Both legs of a toy robot swing on one pin, ±11.5° at 1.3 Hz. Positions are from the robot's middle, the same to left and right.

The pin passes through a gearbox with 3.08 mm bores, whose outer faces are at 20.8 mm. Each leg's hub runs from 21 to 32.7 mm, with a 3.12 mm bore. Ribs of the torso, from 33.8 to 34.8 mm, close round the pin with 3.12 mm holes. The torso's side wall begins at about 40 mm.

The legs go on from the ends and must then stay on, free to turn, before the torso is closed. In the worst case a 67 N shove on a foot loads one hub with 227 N, midway between gearbox and rib. The pin runs greased, indoors. Make 100,000 a year.

Bending settles the material. Between the gearbox's face and the middle of the rib the span is 13.5 mm, so 227 N gives 227 × 13.5/4 = 766 N mm. On a 3 mm pin that is 289 MPa: too much for any unfilled plastic, but within drawn C45 steel.

The bores want a plain 3 mm pin, so I take drawn wire of that size, straighten it and cut it to 73 mm. The surface needs no further machining. The ends lie at 36.5 mm, past the ribs and short of the side walls. They are chamfered 0.3 mm to find the bores.

A groove near each end, 2.3 mm across and 0.7 wide, takes a standard E-clip 0.2 mm outside the leg's hub. The clip fits in the gap before the rib. Each groove lies close to the rib, where the bending is small: 114 N × 1.5 mm = 171 N mm, or about 143 MPa on its 2.3 mm core.

The model, in build123d:

```python
"""Hip pin. It stands along z, from one end at z = 0; the robot's middle is at z = HIP_PIN_L / 2."""

import math
from build123d import *

KNURL = 0.08  # a knurl stands this much over its pin's diameter
END_PLAY = 0.2
CLIP_D, CLIP_T, CLIP_GROOVE_D, CLIP_GROOVE_W = 6, 0.6, 2.3, 0.7  # E-clip to DIN 6799, and its groove
PIVOT_D = 3
HIP_HUB_X = 32.7
HIP_PIN_L, HIP_CLIP_X = 73, HIP_HUB_X + END_PLAY  # an E-clip keeps each leg on


def tan(degrees):
    return math.tan(math.radians(degrees))


def station(axis, at):
    """The sketch plane across an axis. Sketches are (y, z) across x, (x, z) across y and (x, y) across z."""
    return {"x": Plane.YZ.offset(at), "y": Plane.XZ.offset(-at), "z": Plane.XY.offset(at)}[axis]


def rod(axis, at, d, start, end, draft=0.0):
    """A round boss, pin or hole along an axis, d across at start."""
    way = Vector(*[(axis == name) * (end - start) for name in "xyz"])
    plane = Plane(station(axis, start).from_local_coords(at), z_dir=way)
    return Solid.make_cone(d / 2, d / 2 - way.length * tan(draft), way.length, plane) if draft else Solid.make_cylinder(d / 2, way.length, plane)


def clip_grooves(clip_x):
    """The grooves of two E-clips whose inner faces lie at that distance from the middle."""
    ends = [(side * (clip_x + CLIP_T - CLIP_GROOVE_W), side * (clip_x + CLIP_T)) for side in (1, -1)]
    return [rod("z", (0, 0), CLIP_D, inner, outer) - rod("z", (0, 0), CLIP_GROOVE_D, inner, outer) for inner, outer in ends]


def steel_pin(d, length, knurled=0):
    """knurled: for that length from z = 0."""
    with BuildPart() as pin:
        Cylinder(d / 2, length, align=(Align.CENTER, Align.CENTER, Align.MIN))
        chamfer(pin.edges().filter_by(GeomType.CIRCLE), d / 10)
        if knurled:
            add(rod("z", (0, 0), d + KNURL, d / 10, knurled))
    return pin.part


with BuildPart() as pin:
    add(steel_pin(PIVOT_D, HIP_PIN_L))
    add([Pos(0, 0, HIP_PIN_L / 2) * groove for groove in clip_grooves(HIP_CLIP_X)], mode=Mode.SUBTRACT)

result = pin.part
```
